Three identical cross pins hold a breaker's two mechanism plates together. Between the plates each has a second job: one is the latch's pivot, one stops the centre contact arm, and one stops the cradle and the toggle links.

- The plates are 1.5 thick, with 3.1 holes, and must stand 23.6 apart.
- The latch has 4.15 holes and turns on its pin.
- The stopped parts are edges of steel or copper, 1.5 to 3 thick, near the middle of the pin. They are laid out for a surface 2.0 from the pin's axis.
- The mechanism's springs pull with up to 132 N together in normal use, and the parts arrive at speed. Expect 10,000 operations.
- Outside each plate there is 2.2 of room.
- The joint is never opened again, and assembly is by hand on the bench.
- Volume: 180,000 pins a year.

The pin must be hard where parts strike it and soft where it is closed over the plates. 23MnB4 allows both: it is cold headed, and only the middle is then hardened. Zinc plating follows.

- **Middle 4 across, 23.6 long:** its shoulders set the distance between the plates, so no spacer is needed. The diameter suits the latch's 4.15 holes and puts the stop surface 2.0 from the axis. If the full 132 N acts at mid-length, it bends to 132 x 23.6 / 4 / 6.3 = 124 MPa. The blows add to that and are to be tested.
- **Tenons 3 across:** they pass through the plates and are riveted into heads 4.5 across and 0.8 high. That holds for good and fits the 2.2 of room. Before riveting they stand 1.8 out of the plate, enough metal for the head.

All three places take the same pin, so the bench cannot mix them up.

The model, in build123d:

```python
"""Frame pin."""

from math import radians, tan
from build123d import *

CUT = Mode.SUBTRACT
DRAFT = 0.6
SHEET = 1.5
PIN_D = 3
SPACER_D = 4
RIVET_HEAD_D = 4.5
RIVET_HEAD_H = 0.8
FRAME_W = 23.6


def cored(d, places, zs, mode=CUT, draft=DRAFT):
    """Round holes or bosses that narrow from the first level of zs to the second."""
    height = abs(zs[1] - zs[0])
    with Locations([(x, y, sum(zs) / 2) for x, y in places]):
        if draft:
            Cone(d / 2, d / 2 - height * tan(radians(draft)), height, rotation=(180 * (zs[1] < zs[0]), 0, 0), mode=mode)
        else:
            Cylinder(d / 2, height, mode=mode)


def rod(d, z0, z1, at=(0, 0), mode=Mode.ADD):
    cored(d, [at], (z0, z1), mode, 0)


def rivet_head(z, way, riveted):
    """The end of a tenon, before or after it is riveted over."""
    d = RIVET_HEAD_D if riveted else PIN_D
    rod(d, z, z + way * RIVET_HEAD_H * (RIVET_HEAD_D / d) ** 2)


riveted = True
length = FRAME_W
riveted = riveted

with BuildPart() as pin:
    Cylinder(SPACER_D / 2, length)
    Cylinder(PIN_D / 2, length + 2 * SHEET)
    for way in (-1, 1):
        rivet_head(way * (length / 2 + SHEET), way, riveted)

result = pin.part
```
